The autopilot needs a small platform of its own, isolated from the drone's vibration. It rests on four rubber mounts, 8 mm across with tapped M3 tops, on a pattern of 72 mm fore and aft by 70 mm across. The autopilot measures 76 x 50 x 18 mm, weighs 60 g and is taped down in the middle, its long side fore and aft.

Its sockets are in the two long sides. Several of their leads drop past the platform to a circuit board and modules some 30 mm below, and they mustn't be pinched or pull on the platform. The whole thing goes in flat through a hatch that leaves about 100 mm of width. Landing gives 4 g, and the air can be damp. Quantity: 20 a year.

At 4 g the autopilot weighs 2.4 N, so almost any sheet is strong enough. It must stay flat and stiff, or the sensors would feel the platform flex. Plywood of 3 mm does that at little weight and is laser-cut straight from the drawing, then varnished all over.

The outline is 84 x 82 mm with 6 mm corners, just enough to put 3.4 mm holes over the rubber mounts and pass the hatch flat.

A notch 54 mm long and 14 mm deep is cut into each long side, in front of most of the sockets. Leads drop through it with room to move, so they neither chafe on an edge nor stiffen the rubber's suspension. Between the notches 54 mm of width remains, 2 mm more than the autopilot on each side.

The part in CadQuery (millimetres):

```python
"""Autopilot deck."""

import cadquery as cq

PLY = 3
STACK_HOLES = (72, 70)
POWER_BOARD = (84, 82, 1.6)
M3_CLEAR = 3.4

plate = (
    cq.Workplane("XY")
    .box(*POWER_BOARD[:2], PLY, centered=(True, True, False))
    .edges("|Z")
    .fillet(6)
    .faces(">Z")
    .workplane(origin=(0, 0, PLY))
    .rarray(*STACK_HOLES, 2, 2)
    .hole(M3_CLEAR)
)

# cable notches
notch = (
    cq.Workplane("XY")
    .box(54, 28, PLY, centered=(True, True, False))
    .edges("|Z")
    .fillet(8)
)
for y in (-POWER_BOARD[1] / 2, POWER_BOARD[1] / 2):
    plate = plate.cut(notch.translate((0, y, 0)))

result = plate
```
